Two thirds of the way up the back of a robot's mast, a 3 mm hoist rope runs free for a metre between winch and sheave. If it goes slack it must not swing away from the mast. At this height the rope's middle is about 22 mm off the mast's back and wanders from 17 to 39 mm right of the centre line as the drum winds. Two M5 threads are ready in the mast, 47.5 mm left and right of centre, with spacers 8 mm across and 30 mm high. A taut rope must touch nothing. The part should stand a 100 N tug on the rope, and wet mortar. One per robot, 200 a year.

A plain strip across the two spacers does it. Its inner face is 30 mm off the mast, so the taut rope runs about 7 mm clear, and a slack one can't get farther out than the strip.

I laser cut it from 3.04 mm stainless 304, 112 mm long and 18 mm wide, with 5.5 mm holes 95 mm apart. A 100 N tug in the middle gives 100 × 95 / 4 = 2,375 N mm, and on this section that is 86 MPa, so it springs back. Stainless needs no coating that a rubbing rope would wear through. The strip is tumbled to take the burr off its edges, since rope and fingers may touch them, and the corners have a 2 mm radius.

CAD program (OpenSCAD, mm):

```openscad
// Rope keeper.

$fn = 96;

function row(count, pitch, centre = 0) =
    [for (k = [0 : count - 1]) centre + (k - (count - 1) / 2) * pitch];

eps = 0.01;

FLAT = 3.04;
CLEAR_M5 = 5.5;
KEEPER_L = 112;
KEEPER_W = 18;
KEEPER_R = 2;
KEEPER_SCREWS = row(2, 95);

module keeper() {
    difference() {
        linear_extrude(height = FLAT)
            offset(r = KEEPER_R)
                square([KEEPER_L - 2 * KEEPER_R, KEEPER_W - 2 * KEEPER_R], center = true);

        for (x = KEEPER_SCREWS)
            translate([x, 0, -eps])
                cylinder(d = CLEAR_M5, h = FLAT + 2 * eps);
    }
}

keeper();
```
